- Middle section of a micro servo's housing, between covers that meet it at z = 5.1 and 16.0. x = 0 is mid-length; all axes lie at y = 0.
- Motor, from below: axis x = -6.05, 10 mm round, 8 over flats facing ±x, front face z = 14.9, front boss 3.6 x 0.7. Holds 1.05 mN m.
- Position sensor, from below: axis x = 5.4, 9.6 wide, 3.0 thick below its seat at z = 13.0, hub 4.0 x 1.7. Two latches, 3.6 wide at y = ±3.9, hook inward at z = 16.15. Its 1.5 mm shaft runs upward and needs side support.
- Fixed gear pin: 1.2 mm, x = -0.4, foot z = 13.9, up to 15 N sideways.
- Gears rest at z = 16.1 on the pin's axis (9.7 mm wheel) and 17.1 on the sensor's.
- Axes within 0.03 mm.
- Four 1 mm screws pass at (±10, ±4.65).
- Panel opening 23.5 x 12.7 mm; 0 to 55 degrees C.
- 1,000,000 a year.

Three axes must keep their distances within 0.03 mm, so one moulding carries all their lower seats. Polycarbonate shrinks little and evenly. The part opens at its lower rim, with 0.5 degrees of draft.

A 1.1 mm deck separates gears from motor. The motor's boss centres in a 3.62 mm hole, and six small ribs, 0.09 mm tight across the can, stop it turning without a close pocket. A 1.0 mm partition divides the two rooms.

The pin is pressed between three flats, 1.14 mm across their inscribed circle and 1.2 mm long; flats yield more gently than a full round bore. A boss with a 1.54 mm bore supports the sensor's shaft up to z = 17.1 and is cut open where the 9.7 mm wheel passes. Windows 0.9 mm wide let the latches spring outward, and two upright ribs on each side wall, at x = 2.5 and 7.6, grip the sensor's flanks on either side of the latches, with 9.56 mm between opposite ribs. They run from the deck down to z = 10.0, the last 1.0 mm tapered like the motor's. Beads along the walls would grip too, but at z = 12.4 they would stand 0.16 mm proud across the core's draw and catch on the core; upright ribs draw freely.

Pegs round the screw holes locate the covers. The long screw holes are cored from both ends, so each core pin is half as long.

The part in CadQuery (millimetres):

```python
"""Middle case. Gear deck over the pockets of motor and potentiometer."""

import math
import cadquery as cq

LENGTH, WIDTH, CORNER_R = 22.9, 12.2, 0.4  # at the lower seam, where the case is widest
SEAM_Z = 5.1
DECK_Z = 16.0
WALL = 1.1
DECK = 1.1
DRAFT = 0.5
INSIDE_R = 0.25
SCREW_X, SCREW_Y = 10.0, 4.65
CORNERS = [(sx * SCREW_X, sy * SCREW_Y) for sx in (1, -1) for sy in (1, -1)]
LEAD_CORNERS = CORNERS[:2]
SCREW_HOLE_D = 1.2
POST_D = 3.2
PEG_D = 1.8
PEG_H = 0.6
PEG_LEAD = 0.25
TONGUE_Y = 2.1
TONGUE_W = 2.0
TONGUE_T = 0.5
TONGUE_H = 0.5
MOTOR_CENTRES = 5.65
GEAR_CENTRES = 5.8
WHEEL_TIP_D = 9.7  # gear 1
OUTPUT_X = 5.4
PIN_X = OUTPUT_X - GEAR_CENTRES
MOTOR_X = PIN_X - MOTOR_CENTRES
PAD_H = 0.1
WHEEL_GAP = 0.3
WHEEL_W = [0.7, 0.9, 1.9, 3.9]  # shared out by load
WHEEL_Z = [DECK_Z + PAD_H + sum(WHEEL_W[:k]) + k * WHEEL_GAP for k in range(4)]
GATE_RING_R, GATE_WELL_D, GATE_ROOM = 2.6, 1.3, 0.4  # the gates' scars lie in three wells in the backs of gears 2 and 3, gear 1's in a groove in the deck
PIN_D = 1.2
PIN_Z = 13.9
PIN_SEAT_D = 1.22
PIN_BOSS_D = 3.2
PIN_GRIP, PIN_GRIP_L, PIN_LEAD = 0.06, 1.2, 0.15  # the pin is pressed home between three flats of the deck's seat
POT_SHAFT_BORE = 1.54  # in the deck and in gear 2
POT_BOSS_D, POT_BOSS_MOUTH = 3.7, 1.2
LEAD_IN = 0.1
MOTOR_D = 10.0
MOTOR_FLATS = 8.0
MOTOR_Z = DECK_Z - DECK
MOTOR_PLAY, POCKET_R, MOTOR_SEAT_D = 0.26, 3.0, 3.62
MOTOR_GRIP, CRUSH_RIB_R, CRUSH_RIB_L, CRUSH_RIB_Y = 0.09, 0.2, 3.5, 2.2
POT_Z = 13.0
POT_W = 9.6
POT_SEAT_BORE, POT_SEAT_D = 4.1, 6.3
LATCH_Y = 3.9
LATCH_W = 3.6
LATCH_T = 0.5
LATCH_BARB = 0.3
PARTITION = 1.0
POT_RIB_R, POT_RIB_L, POT_RIBS_X, POT_GRIP = 0.25, 3.9, (2.5, 7.6), 0.04  # upright, to draw with the core; they grip the potentiometer's flanks and clock it

room_x0, room_x1 = MOTOR_X + (MOTOR_FLATS + MOTOR_PLAY) / 2 + PARTITION, LENGTH / 2 - WALL


def level(z, x=0.0):
    return cq.Workplane("XY", origin=(x, 0, z))


def draft_inset(height):
    return height * math.tan(math.radians(DRAFT))


def drafted(outline, start, end):
    """A prism between two heights that narrows from start to end by the draft angle."""
    lower = outline(level(start), 0.0).val()
    upper = outline(level(end), draft_inset(end - start)).val()
    return cq.Workplane(obj=cq.Solid.makeLoft([lower, upper], True))


def turned(points):
    """A round part about the z axis, from its profile in (radius, z)."""
    return cq.Workplane("XZ").polyline(points).close().revolve(360, (0, 0, 0), (0, 1, 0))


def rib(radius, length):
    """An upright rib with a pointed lower end."""
    return turned([(0, -1.0), (radius / 4, -1.0), (radius, 0), (radius, length), (0, length)])


def pocket_outline(plane, inset):
    """The can's round side, cored out on the partition's side to keep the walls even."""
    r = (MOTOR_D + MOTOR_PLAY) / 2 - inset
    x1 = (MOTOR_FLATS + MOTOR_PLAY) / 2 - inset
    cx = (MOTOR_FLATS + MOTOR_PLAY) / 2 - POCKET_R
    cy = (MOTOR_D + MOTOR_PLAY) / 2 - POCKET_R
    return (
        plane.moveTo(0, -r)
        .lineTo(cx, -r)
        .tangentArcPoint((x1, -cy), relative=False)
        .lineTo(x1, cy)
        .tangentArcPoint((cx, r), relative=False)
        .lineTo(0, r)
        .threePointArc((-r, 0), (0, -r))
        .close()
    )


def motor_pocket():
    """The room for the flat-sided can."""
    height = MOTOR_Z - SEAM_Z
    r = (MOTOR_D + MOTOR_PLAY) / 2
    can = cq.Workplane(obj=cq.Solid.makeCone(r, r - draft_inset(height), height, cq.Vector(0, 0, SEAM_Z)))
    partition_side = level(SEAM_Z, MOTOR_FLATS / 4).box(MOTOR_D, 2 * MOTOR_D, 3 * height, centered=(False, True, True))
    flats = level(SEAM_Z).rect(MOTOR_FLATS + MOTOR_PLAY, 2 * MOTOR_D).extrude(height, taper=DRAFT)
    return drafted(pocket_outline, SEAM_Z, MOTOR_Z).union(can.intersect(partition_side)).intersect(flats)


def room_outline(plane, inset):
    """The potentiometer's room, with the screw posts left standing in its corners."""
    x0, x1, y1 = room_x0 + inset, room_x1 - inset, WIDTH / 2 - WALL - inset
    # centres of the corner roundings, and of those between walls and posts
    reach = POST_D / 2 + CORNER_R
    left, right, side = room_x0 + CORNER_R, room_x1 - CORNER_R, WIDTH / 2 - WALL - CORNER_R
    ax = SCREW_X - math.sqrt(reach**2 - (SCREW_Y - side) ** 2)
    by = SCREW_Y - math.sqrt(reach**2 - (SCREW_X - right) ** 2)
    # where the roundings run into the post
    k = (POST_D / 2 + inset) / reach
    pax, pay = SCREW_X + k * (ax - SCREW_X), SCREW_Y + k * (side - SCREW_Y)
    pbx, pby = SCREW_X + k * (right - SCREW_X), SCREW_Y + k * (by - SCREW_Y)
    return (
        plane.moveTo(left, -y1)
        .lineTo(ax, -y1)
        .tangentArcPoint((pax, -pay), relative=False)
        .tangentArcPoint((pbx, -pby), relative=False)
        .tangentArcPoint((x1, -by), relative=False)
        .lineTo(x1, by)
        .tangentArcPoint((pbx, pby), relative=False)
        .tangentArcPoint((pax, pay), relative=False)
        .tangentArcPoint((ax, y1), relative=False)
        .lineTo(left, y1)
        .tangentArcPoint((x0, side), relative=False)
        .lineTo(x0, -side)
        .tangentArcPoint((left, -y1), relative=False)
        .close()
    )


case = (
    level(SEAM_Z)
    .sketch()
    .rect(LENGTH, WIDTH)
    .vertices()
    .fillet(CORNER_R)
    .finalize()
    .extrude(DECK_Z - SEAM_Z, taper=DRAFT)
)

# Potentiometer room, with the seat for its hub and the windows for its latches
case = case.cut(drafted(room_outline, SEAM_Z, MOTOR_Z).faces(">Z").edges().fillet(INSIDE_R))
case = case.union(level(POT_Z, OUTPUT_X).circle(POT_SEAT_D / 2).circle(POT_SEAT_BORE / 2).extrude(MOTOR_Z - POT_Z))
case = case.union(level(POT_Z, PIN_X).circle(PIN_BOSS_D / 2).extrude(MOTOR_Z - POT_Z))
pot_rib = rib(POT_RIB_R, POT_RIB_L)
for x in POT_RIBS_X:
    for side in (1, -1):
        case = case.union(pot_rib.translate((x, side * ((POT_W - POT_GRIP) / 2 + POT_RIB_R), MOTOR_Z - POT_RIB_L)))
window_w = LATCH_T + LATCH_BARB + 0.1
case = case.cut(
    level(DECK_Z, OUTPUT_X).rarray(1, 2 * LATCH_Y + window_w, 1, 2).rect(LATCH_W + 0.2, window_w).extrude(-DECK)
)

# Motor pocket, with six ribs that the can crushes
case = case.cut(motor_pocket().translate((MOTOR_X, 0, 0)))
rib_x, rib_y = ((size - MOTOR_GRIP) / 2 + CRUSH_RIB_R for size in (MOTOR_FLATS, MOTOR_D))
ribs = [(sx * rib_x, sy * CRUSH_RIB_Y) for sx in (1, -1) for sy in (1, -1)] + [(0, rib_y), (0, -rib_y)]
crush_rib = rib(CRUSH_RIB_R, CRUSH_RIB_L)
for x, y in ribs:
    case = case.union(crush_rib.translate((MOTOR_X + x, y, MOTOR_Z - CRUSH_RIB_L)))
case = case.copyWorkplane(cq.Workplane("YX", origin=(MOTOR_X, 0, MOTOR_Z))).cskHole(
    MOTOR_SEAT_D, MOTOR_SEAT_D + 2 * LEAD_IN, 40, DECK
)

# Thrust pad of gear 1, the groove under its gates, and the pin's seat with its three flats
case = case.cut(
    level(DECK_Z, PIN_X)
    .circle(GATE_RING_R + GATE_WELL_D / 2)
    .circle(GATE_RING_R - GATE_WELL_D / 2)
    .extrude(PAD_H - GATE_ROOM)
)
case = case.union(level(DECK_Z, PIN_X).circle(PIN_BOSS_D / 2).extrude(PAD_H))
case = case.copyWorkplane(level(WHEEL_Z[0], PIN_X)).cskHole(
    PIN_SEAT_D, PIN_SEAT_D + 2 * PIN_LEAD, 60, WHEEL_Z[0] - PIN_Z - PIN_GRIP_L
)
grip_flats = (
    level(PIN_Z, PIN_X).transformed(rotate=(0, 0, 180)).polygon(3, 2 * (PIN_D - PIN_GRIP)).extrude(PIN_GRIP_L)
)
case = case.cut(level(PIN_Z, PIN_X).circle(PIN_SEAT_D / 2).extrude(PIN_GRIP_L).intersect(grip_flats))

# Bearing boss of the potentiometer's shaft, open toward gear 1; the teeth push the shaft the other way
boss_h = WHEEL_Z[1] - DECK_Z
boss = (
    level(DECK_Z, OUTPUT_X)
    .circle(POT_BOSS_D / 2)
    .extrude(boss_h)
    .cut(level(DECK_Z, OUTPUT_X - POT_BOSS_D / 2).rect(POT_BOSS_D, POT_BOSS_MOUTH).extrude(boss_h))
    .cut(level(DECK_Z, PIN_X).circle(WHEEL_TIP_D / 2 + 2 * LEAD_IN).extrude(boss_h))
)
case = case.union(boss)
case = case.copyWorkplane(cq.Workplane("YX", origin=(OUTPUT_X, 0, MOTOR_Z))).cskHole(
    POT_SHAFT_BORE, POT_SHAFT_BORE + 2 * LEAD_IN, 60, WHEEL_Z[1] - MOTOR_Z
)

# Pegs and tongues that locate the covers, and the screws' way through
for corners, z, way in ((CORNERS, DECK_Z, 1), (LEAD_CORNERS, SEAM_Z, -1)):
    peg = turned(
        [
            (0, 0),
            (PEG_D / 2, 0),
            (PEG_D / 2, way * (PEG_H - PEG_LEAD)),
            (PEG_D / 2 - LEAD_IN, way * PEG_H),
            (0, way * PEG_H),
        ]
    )
    for x, y in corners:
        case = case.union(peg.translate((x, y, z)))
case = case.union(
    level(SEAM_Z, MOTOR_X - (MOTOR_FLATS + MOTOR_PLAY + TONGUE_T) / 2)
    .rarray(1, 2 * TONGUE_Y, 1, 2)
    .rect(TONGUE_T, TONGUE_W)
    .extrude(-TONGUE_H)
)
half = (DECK_Z - SEAM_Z) / 2 + PEG_H
screw_way = turned(
    [
        (0, 0),
        (SCREW_HOLE_D / 2, 0),
        (SCREW_HOLE_D / 2 - draft_inset(half), half),
        (SCREW_HOLE_D / 2, 2 * half),
        (0, 2 * half),
    ]
)
for x, y in CORNERS:
    case = case.cut(screw_way.translate((x, y, SEAM_Z - PEG_H)))

result = case
```
